Body of a jointed right test hand that carries an exoskeleton.
- Datum: wrist centre; x out of the back, y to the little finger, z along the hand.
- Wrist adapter, turned 4°, 2° and 6° from these axes: slot 20 mm wide and 15 mm thick, floor 6 mm below the datum, top 8 mm above. Two M3 screws rise at y ±5.
- Finger knuckles, pivots at x 7.2 and (y, z): (-30.6, 106), (-4.4, 106.9), (17.8, 104.6), (38.9, 96.1). They fan 17, 4, -7 and -15°. Each is 17 mm wide, with an 8 mm square tenon from 10 to 18 mm below its pivot.
- Back plate: underside at x 17.5, M3 x 20 screws at (-12, 68) and (28, 68). On the thumb side its tab and strap loop hang down to x -2.2 at z 76 to 95.5; the strap reaches in to y -34.1.
- Thumb: pivots at (-5.5, -29, 24) on an M4 screw along (-0.06, -0.90, -0.44), swings 20°, tilts the screw with 1.1 N m. Its flat seat lies 10 mm from the pivot, toward the palm; spread, it points along (-0.26, -0.41, 0.88).
- Fingers: 52 N in all at stall, 160 mm up.
- 20 a year, indoors.

A hand shape with this many angled seats suits filament printing in PLA, upright on its wrist tenon. The tenon is 19.6 mm wide and 24 mm deep. The fingers' load bends it with 52 × 166 / (19.6 × 24² / 6), under 5 MPa across the layers. Its two M3 inserts, 7.5 mm from the tilting edge, take 575 N each: to be tested.

The knuckles stay separate and are glued into 8.2 mm square sockets. Neighbours stand 4 to 9 mm apart, so 16 mm joint pins could not be put in afterwards.

The back is cut flat at x 17.5 for the plate. Its two screws enter from the palm side through 6.5 mm counterbores that end at x 0.5.

The thumb swings in a hollow, against a 12 mm boss. Its M4 insert is 12 mm long, because 1.1 N m then presses the plastic with about 6 × 1,100 / (5 × 12²) = 9 MPa.

CAD program (build123d, mm):

```python
"""Palm, upright on its wrist tenon and square to the wrist adapter. The brief's datum and axes are HAND, 107 mm above this origin."""

import math
from collections import namedtuple
from build123d import *

GAP = 0.2  # between printed faces that slide
M3_HOLE = 3.4
INSERT_HOLE = 4
UPRIGHT_T, UPRIGHT_TOP, TENON_W, TENON_Z, TENON_PITCH = 15, 115, 20, 101, 10
HAND = Pos(0, 0, 107) * Rot(-4, -2, -6)
PLATE_X, PLATE_T, PLATE_SCREW_X, KNUCKLE_X = 22, 4.5, 0.5, 7.2
PLATE_OUTLINE = [(-40, 100), (-40, 58), (-21.5, 19.5), (27, 19.5), (39.5, 48), (46, 68), (46, 88)]
TAB_Y = PLATE_OUTLINE[0][0]
TAB_Z = (76, 95.5)
STRAP_T = 1
LOOP_Y = (TAB_Y + 3.1, TAB_Y + 4.9)  # the bar behind the thumb-side tab
PALM_ROWS = [(4, -8, 6, -21, 21, 3), (12, -11, 13, -26, 24, 3), (22, -12, 17, -30, 28, 3.5), (34, -11, 18, -33, 33, 4),
             (48, -9.5, 18.3, -35, 38, 4), (62, -7, 18.3, -36, 42, 4.5), (75, -5, 18.3, -36, 44, 5),
             (88, -5, 18.3, -36, 44, 5), (101, -4, 18, -36.7, 44, 5)]
Finger = namedtuple("Finger", "name y z fan pip tip mid back boss bow width depth corner finger_d servo servo_turn crank sweep")
INDEX = Finger("Index", -30.6, 106, 17, 42, 41.5, -1, 10.8, 16.5, 5.3, 22, 22, 4.3, 14.5, (-24.4, 49), 0, -29, -126)
MIDDLE = Finger("Middle", -4.4, 106.9, 4, 46, 51, 1, 11.5, 18, 6, 21, 22, 3.3, 15.5, (-4.4, 36), 0, -53, -112)
RING = Finger("Ring", 17.8, 104.6, -7, 40, 49.5, 1.5, 11.5, 18, 4.3, 19.5, 20.5, 4.8, 13.6, (8.3, 51.2), 0, 17, 137)
LITTLE = Finger("Little", 38.9, 96.1, -15, 37, 38.5, -0.5, 9.8, 14.5, 2.2, 18.4, 19, 5.8, 12.5, (28.9, 34.4), -34, 33, 105)
FINGERS = [INDEX, MIDDLE, RING, LITTLE]  # only y, z and fan shape the palm
PLATE_SCREWS = [(-12, 68), (28, 68)]  # (y, z): through the palm, they hold the back plate in line with the knuckles
KNUCKLE_NECK = 10
KNUCKLE_TENON = 8
THUMB = HAND * Pos(-5.5, -29, 24) * Rot(25, -15, -93.5)
THUMB_SEAT = 10
ROOT_INSERT_L = 12  # the insert of the thumb's M4 screw carries the thumb's whole tilting moment


def frame_of(f):
    """A finger's frame in the hand's."""
    return Pos(KNUCKLE_X, f.y, f.z) * Rot(f.fan, 0, 0)


def side(y=0):
    """Sketch plane (x, z) at y; it extrudes toward -y."""
    return Plane.XZ.offset(-y)


def outline(*corners, mode=Mode.ADD):
    Polygon(*[tuple(c)[:2] for c in corners], align=None, mode=mode)


def corners_at(sketch, *points):
    return [sketch.vertices().sort_by_distance((*p, 0))[0] for p in points]


def block(x0, x1, y0, y1, z0, z1, mode=Mode.ADD):
    with Locations(((x0 + x1) / 2, (y0 + y1) / 2, (z0 + z1) / 2)):
        Box(abs(x1 - x0), abs(y1 - y0), abs(z1 - z0), mode=mode)


def peg(a, b, d, mode=Mode.ADD):
    a, b = Vector(a), Vector(b)
    with Locations(Plane((a + b) / 2, z_dir=b - a)):
        Cylinder(d / 2, (b - a).length, mode=mode)


def bore(a, b, d):
    peg(a, b, d, Mode.SUBTRACT)


def ovals(rows):
    """Sections (z, x0, x1, y0, y1, fullness) of a limb; fullness 2 is an ellipse."""
    faces = []
    for z, x0, x1, y0, y1, n in rows:
        points = []
        for k in range(24):
            c, s = math.cos(k * math.pi / 12), math.sin(k * math.pi / 12)
            r = (abs(c) ** n + abs(s) ** n) ** (-1 / n)
            points.append(((x0 + x1 - (x1 - x0) * r * s) / 2, (y0 + y1 + (y1 - y0) * r * c) / 2, z))
        faces.append(Face(Wire([Edge.make_spline([Vector(p) for p in points], periodic=True, parameters=list(range(25)))])))
    return faces


with BuildPart() as p:
    loft([HAND * section for section in ovals(PALM_ROWS)])
    with Locations(HAND):  # seat of the back plate
        block(PLATE_X - PLATE_T, 30, -50, 50, 0, 110, Mode.SUBTRACT)
        block(-20, 30, -50, LOOP_Y[1] + STRAP_T + 0.1, TAB_Z[0] - 0.5, 110, Mode.SUBTRACT)  # and of its strap
        for y, z in PLATE_SCREWS:
            bore((PLATE_X, y, z), (PLATE_SCREW_X, y, z), M3_HOLE)
            bore((PLATE_SCREW_X, y, z), (-20, y, z), 6.5)
    with BuildSketch(Plane(HAND * side().location)):  # the back falls away toward the wrist
        outline((3, 2), (25, 2), (25, 24), (18.5, 21), (8, 13))
    extrude(amount=35, both=True, mode=Mode.SUBTRACT)
    block(-30, 30, -40, 40, TENON_Z, UPRIGHT_TOP + GAP, Mode.SUBTRACT)
    block(-UPRIGHT_T / 2, 16.5, GAP - TENON_W / 2, TENON_W / 2 - GAP, TENON_Z, 119)
    for y in (-5.5, 4):  # two ribs from the tenon up to the back of the hand
        block(0, 15.5, y, y + 2.5, 119, 129)
    for x, half, high in ((16.5, 9.4, 8.7), (19, 6.5, 8.3)):
        with BuildSketch(Plane.YZ.offset(x)):
            with Locations((0, TENON_Z + 9)):
                RectangleRounded(2 * half, 2 * high, 0.75 * half)
    loft()
    bore((19, 0, 108), (18, 0, 108), 7.5)  # a mock pin's end in its recess, for looks only
    peg((18, 0, 108), (19.2, 0, 108), 5)
    fillet(p.faces().sort_by_distance((21, 0, 108))[0].edges(), 0.8)
    for s in (1, -1):
        bore((0, s * TENON_PITCH / 2, TENON_Z), (0, s * TENON_PITCH / 2, TENON_Z + 8), INSERT_HOLE)
    for f in FINGERS:  # seats and sockets of the knuckles
        with Locations(HAND * frame_of(f)):
            block(-20, 20, -9.5 if f is LITTLE else -13.5, 13.5, -KNUCKLE_NECK, 20, Mode.SUBTRACT)
            half = KNUCKLE_TENON / 2 + 0.1
            block(-half, half, -half, half, -KNUCKLE_NECK - KNUCKLE_TENON - 0.5, 0, Mode.SUBTRACT)
    with BuildSketch(Plane(THUMB * side(14).location)) as hollow:  # in which the thumb swings
        outline((30, -14), (-THUMB_SEAT - GAP, -14), (-THUMB_SEAT - GAP, 9), (-16.5, 32), (-16.5, 50), (30, 50))
        fillet(corners_at(hollow, (-THUMB_SEAT - GAP, -14)), 6)
    extrude(amount=50, mode=Mode.SUBTRACT)
    with Locations(THUMB):
        peg((-THUMB_SEAT - GAP, 0, 0), (-THUMB_SEAT - 10, 0, 0), 12)
        bore((-THUMB_SEAT, 0, 0), (-THUMB_SEAT - ROOT_INSERT_L - 2.5, 0, 0), 5)
    with BuildSketch(Plane(HAND * Plane.YZ.location)):  # scoop between thumb and index
        with Locations((-40, 52)):
            Ellipse(7, 24)
    extrude(amount=20, both=True, mode=Mode.SUBTRACT)

result = p.part
```
